At each front corner of a combat robot's frame, an upright joins the top and bottom rails to a bulkhead behind it, and backs the block that anchors a brace of the hammer's boom. Heights count from its middle: the bulkhead shows it a 12 mm wide edge with M6 threads at 28 and 110 mm up and down, the rails bolt on in front at 110 mm, and the block, 35 mm wide and 74 mm high, is held at 28 mm. The rails' horizontal flanges leave 244 mm between them, the brace pushes or pulls with 12.5 kN fore and aft and 6.3 kN sideways at a pin 27 mm in front of the upright, and two uprights are needed a year.

The part is a plate between three neighbours with all its holes in one direction, so it is flat bar: 6061-T6, 35 x 8 mm, sawn to length, drilled in a jig and reamed for two dowels. Two pieces a year justify nothing more.

The width of 35 mm matches the foot of the brace block, which then bears over its full face. The length is 243 mm, which leaves 0.5 mm at each end, so the bolts set the rails' height and not the saw cut.

Four 6.6 mm holes let every M6 screw pass through into the bulkhead's threads. When the brace pulls, the screws take the load straight to the bulkhead and the bar is only clamped. When it pushes, the load crosses the bar onto the 12 mm edge: 14 kN, with the pin placed as below, over 12 x 74 mm is 16 MPa, far below what the metal bears. The 6.3 kN sideways asks for more. From a pin in line with the upright it acts 35 mm in front of the bulkhead's edge, and its 220 N m tips the joint, where half the edge gives the screws a lever of only 6 mm. That is 37 kN, and 49 kN with the pull, or 25 kN in each of the block's two screws; even an M6 of class 12.9 has a proof load of only 19.5 kN. Nor does grip stop the block from sliding: at a friction of 0.2 it takes 31.5 kN of clamping on top of the 12.5 kN pull, or 22 kN a screw.

So the block's designer is asked to set the pin 15 mm toward the boom, in a nose widened by 10 mm on that side; the brace is then screwed together 6 mm shorter. Its line meets the middle of the edge, so it doesn't tip the joint. The load fore and aft rises to 14 kN, or 7 kN a screw, and the load sideways falls to 6.1 kN.

Two hardened dowels, 5 x 32 mm and 10 mm up and down, take the sideways load, 3 kN each. They are pressed 15 mm into the bulkhead and slide through the bar and 9 mm into the block; the designers of both are asked for the holes. The bar guides the drill into both before all the holes are reamed, so that they line up. Even if the bar lends the dowels no support, they bend with at most 17 N m, or 1400 MPa, where hardened ones bear 1800 MPa. At the mouths of their holes they press the bulkhead with 230 MPa and the block with 450 MPa, below the yield of its 6061-T6 at 275 MPa and of the block's 7075-T6 at 500 MPa. In the bulkhead they pass 4 mm clear of the 5 mm hole for a gear case dowel, which crosses it 19 mm from the middle. Until the block has its new pin and both neighbours have their dowel holes, the sideways load is not held. The joint is still to be tested.

The part in FreeCAD (millimetres):

```python
"""Outer upright, lying on its front face: y is the height from its middle, z runs back toward the bulkhead."""

import FreeCAD as App
import Part
from FreeCAD import Vector

BOLT_Z = 110
UPRIGHT_L = 243
OUTER_W = 35
OUTER_T = 8
BLOCK_SCREW_Z = 28
DOWEL_D, DOWEL_Z = 5, 10  # two dowels take the brace's sideways load from block to bulkhead
DOWEL_PLAY = 0.02  # reamed, so that the bar slides over them
CLEAR = {3: 3.4, 4: 4.5, 5: 5.5, 6: 6.6, 8: 8.2, 10: 10.2}  # clearance hole for each screw size


def both_ways(*holes):
    return sorted({(way * z, d) for z, d in holes for way in (-1, 1)})


OUTER_HOLES = both_ways((BOLT_Z, CLEAR[6]), (BLOCK_SCREW_Z, CLEAR[6]), (DOWEL_Z, DOWEL_D + DOWEL_PLAY))
width = OUTER_W
thickness = OUTER_T
holes = OUTER_HOLES
length = UPRIGHT_L

upright = Part.makeBox(width, length, thickness, Vector(-width / 2, -length / 2, 0))
for z, d in holes:
    upright = upright.cut(Part.makeCylinder(d / 2, thickness + 2, Vector(0, z, -1)))

result = upright
Part.show(result)
```
